- One leg of an L-shaped rail that carries a hose guide beside a robot's forearm.
- Datum: the corner where the two legs' centre lines meet. The other leg leaves there at a right angle, has the same section, and is joined for good.
- A split clamp of 32 mm bore grips this leg from 209 to 261 mm. It is the only support of the whole L.
- The hose pulls with up to 200 N on a guide on the other leg, 425 mm from the corner and 129 mm off the plane of the L, in any direction.
- The leg may run on past the clamp, to 450 mm at most.
- A bought ribbed plug for 32 x 3 mm tube is pressed into the far end.
- Weld spatter and dust.
- 1,000 pieces a year.

The pull acts 502 mm from the clamp's middle, so it bends and twists this leg there with up to 200 N x 502 mm = 100 N m. A round tube suits both, and suits the clamp. At 32 mm outside and 26 inside, that gives at most 100,000 / 1,815 mm³ = 55 MPa, far below what S235 bears. The 3 mm wall also stands the clamp's squeeze and takes a weld without burning through.

The corner end is sawn at 45 degrees, so it meets the other leg in a full mitre, with one continuous seam and no open tube end there. The far end is cut square at 405 mm from the corner, and the plug closes it.

Two saw cuts in standard tube make the piece. Bending the L from one length would need a wide radius at the corner.

CAD program (build123d, mm):

```python
"""Cross rail."""

from build123d import *

ACROSS = Plane(origin=(0, 0, 0), x_dir=(0, 0, 1), z_dir=(1, 0, 0)).location  # swaps x and z
HERE = Location()


def up(z):
    return Pos(0, 0, z)


def spin(angle):
    return Rot(0, 0, angle)


def block(x0, x1, y0, y1, z0, z1, at=HERE, mode=Mode.ADD):
    with Locations(at * Pos((x0 + x1) / 2, (y0 + y1) / 2, (z0 + z1) / 2)):
        Box(x1 - x0, y1 - y0, z1 - z0, mode=mode)


def slab(sketch, z0, z1, at=HERE, mode=Mode.ADD):
    extrude(at * up(z0) * sketch, z1 - z0, dir=at.z_axis.direction, mode=mode)


RAIL_D = 32
RAIL_BORE = 26
RAIL_ACROSS = 405


def disc(d, bore=0):
    with BuildSketch() as outline:
        Circle(d / 2)
        if bore:
            Circle(bore / 2, mode=Mode.SUBTRACT)
    return outline.sketch


length = RAIL_ACROSS

with BuildPart() as piece:
    slab(disc(RAIL_D, RAIL_BORE), -RAIL_D, length, ACROSS)
    block(-60, 0, -60, 60, -30, 30, spin(45), Mode.SUBTRACT)

result = piece.part
```
